The glue melter rolls on four casters, and everything in it stands on this part. Full, it weighs about 150 kg; on an uneven floor two diagonal casters may carry it all.

Positions are from the middle (x) and front edge (y), in mm. Casters have M12 stems 15 mm long, at x ±150, y 64 and 400. The pump's gearmotor is screwed down from above with M8 at x ±76, y 307 and 383, where nobody can hold a nut. The tank's stands have M6 threads in their feet, at x ±133, y 270 and 370. The control tray has M4 threads at x ±145, y 166. Both are screwed from below. The sheet cabinet is welded on top: 390 mm wide, 463 mm deep, with 35 mm round front corners, and a 2 mm rear panel behind it. 60 a year.

Thread length sets the thickness. An M12 stem wants about one diameter of steel, so the plate is 12 mm S235, and the casters screw straight in without nuts. The gearmotor's M8 threads are cut in it too, since only the screw heads can be reached.

Strength then follows. Taking the full 150 kg midway between two diagonal casters, 450 mm apart, gives 165 N m. Over the section square to that line, about 520 mm wide, that is 13 MPa.

The outline, 390 x 465 mm with 35 mm front corners, follows the cabinet and its rear panel, so the wall can be welded flush to the edge. Clearance holes of 6.6 mm for the tank's stands and 4.5 mm for the tray let their screws come up from below.

It is laser cut, drilled and tapped, and the outer edges are brushed to a 0.3 mm break before coating. At about 17 kg it also keeps the melter's weight low.

The part in build123d (millimetres):

```python
"""Base plate."""

import math
from collections import defaultdict, namedtuple
from build123d import *

Y = Vector(0, 1, 0)
Z = Vector(0, 0, 1)
CUT = Mode.SUBTRACT
PITCH = {3: 0.5, 4: 0.7, 5: 0.8, 6: 1, 8: 1.25, 10: 1.5, 12: 1.75, 16: 2}
CLEARANCE = {3: 3.4, 4: 4.5, 5: 5.5, 6: 6.6, 8: 9, 12: 13.5}
FUNNEL_ANGLE = 30
SHEET_BREAK = 0.3
RUN_OUT = 3  # pitches of core hole under a blind thread
Holes = namedtuple("Holes", "kind d depth way spots pitch", defaults=[0])


def clear(m, depth, way, spots):
    return Holes("drill", CLEARANCE[m], depth, way, spots)


def tapped_through(m, depth, way, spots, pitch=0):
    return Holes("tap through", m, depth, way, spots, pitch or PITCH[m])


def core_size(holes):
    return round(holes.d - holes.pitch + 0.001, 1)


def level(points, z):
    return [(p[0], p[1], z) for p in points]


def moved(spots, by):
    return [tuple(Vector(spot) + by) for spot in spots]


def corners(dx, dy, x=0, y=0):
    """Four points, dx and dy to each side of x, y."""
    return [(x + i * dx, y + j * dy) for i in (-1, 1) for j in (-1, 1)]


def facing(spot, way):
    return Plane(spot, z_dir=way).location


def boss(spots, way, d, length, mode=Mode.ADD):
    with Locations(*[facing(spot, way) for spot in spots]):
        Cylinder(d / 2, length, align=(Align.CENTER, Align.CENTER, Align.MIN), mode=mode)


def outline_of(points):
    """A face within points (u, v); (u, v, radius) is a rounded corner."""
    with BuildSketch() as outline:
        Polygon(*[p[:2] for p in points], align=None)
        for u, v, radius in [p for p in points if len(p) == 3]:
            fillet(outline.vertices().sort_by_distance((u, v, 0))[0], radius)
    return outline.sketch


def prism(plane, points, length, mode=Mode.ADD):
    extrude(plane * outline_of(points), length, dir=plane.z_dir, mode=mode)


def cut(table):
    """Cuts a table of holes."""
    for h in table:
        if h.kind in ("countersink", "lead-in"):
            mouth = h.d / 2 + (h.depth if h.kind == "lead-in" else 0)
            with Locations(*[facing(spot, h.way) for spot in h.spots]):
                Cone(mouth, max(mouth - 2 * h.depth, 0), min(2 * h.depth, mouth), align=(Align.CENTER, Align.CENTER, Align.MIN), mode=CUT)
            continue
        if h.kind == "funnel":
            with Locations(*[facing(spot, h.way) for spot in h.spots]):
                Cone(h.d / 2 + h.depth * math.tan(math.radians(FUNNEL_ANGLE)), h.d / 2, h.depth, align=(Align.CENTER, Align.CENTER, Align.MIN), mode=CUT)
            continue
        boss(h.spots, h.way, h.d, h.depth, CUT)
        if h.kind == "tap":
            boss(h.spots, h.way, core_size(h), h.depth + RUN_OUT * h.pitch, CUT)


def break_edges(part, spot, size=SHEET_BREAK):
    """Chamfers the cut edges of that side of a sheet on which spot lies, round all its bends. Round holes stay square."""
    faces_at = defaultdict(list)
    for face in part.faces():
        for edge in face.edges():
            faces_at[edge].append(face)
    side, edges = [min(part.faces(), key=lambda f: f.distance_to(spot))], []
    for face in side:
        for wire in [face.outer_wire(), *[w for w in face.inner_wires() if len(w.edges()) > 1]]:
            for edge in wire.edges():
                other = next(f for f in faces_at[edge] if f != face)
                if face.normal_at(edge @ 0.5).get_angle(other.normal_at(edge @ 0.5)) > 45:
                    edges.append(edge)
                elif other not in side:
                    side.append(other)
    chamfer(edges, size)


CABINET_W = 390
CABINET_D = 465
CABINET_R = 35
BASE_T = 12
CASTERS = corners(150, 168, 0, 232)
TANK_Y = 320
STAND_W = 230
STAND_SCREWS = corners(STAND_W / 2 + 18, 50)
PUMP_Y = 25
PUMP_DRIVE_BOLTS = corners(76, 38)
MELTER_TRAY_Y = 150
MELTER_TRAY_SCREWS = [(x, MELTER_TRAY_Y + 16) for x in (-145, 145)]
BASE_HOLES = [tapped_through(12, BASE_T, -Z, level(CASTERS, BASE_T)), tapped_through(8, BASE_T, -Z, moved(level(PUMP_DRIVE_BOLTS, BASE_T), Y * (TANK_Y + PUMP_Y))),
              clear(6, BASE_T, -Z, moved(level(STAND_SCREWS, BASE_T), Y * TANK_Y)), clear(4, BASE_T, -Z, level(MELTER_TRAY_SCREWS, BASE_T))]


def plan(inset, back):
    """The cabinet's outline, inset, with its round front corners."""
    x = CABINET_W / 2 - inset
    return [(x, back), (x, inset, CABINET_R - inset), (-x, inset, CABINET_R - inset), (-x, back)]


with BuildPart() as base:
    prism(Plane.XY, plan(0, CABINET_D), BASE_T)
    for z in (0, BASE_T):
        break_edges(base.part, (0, CABINET_D / 2, z))
    cut(BASE_HOLES)

result = base.part
```
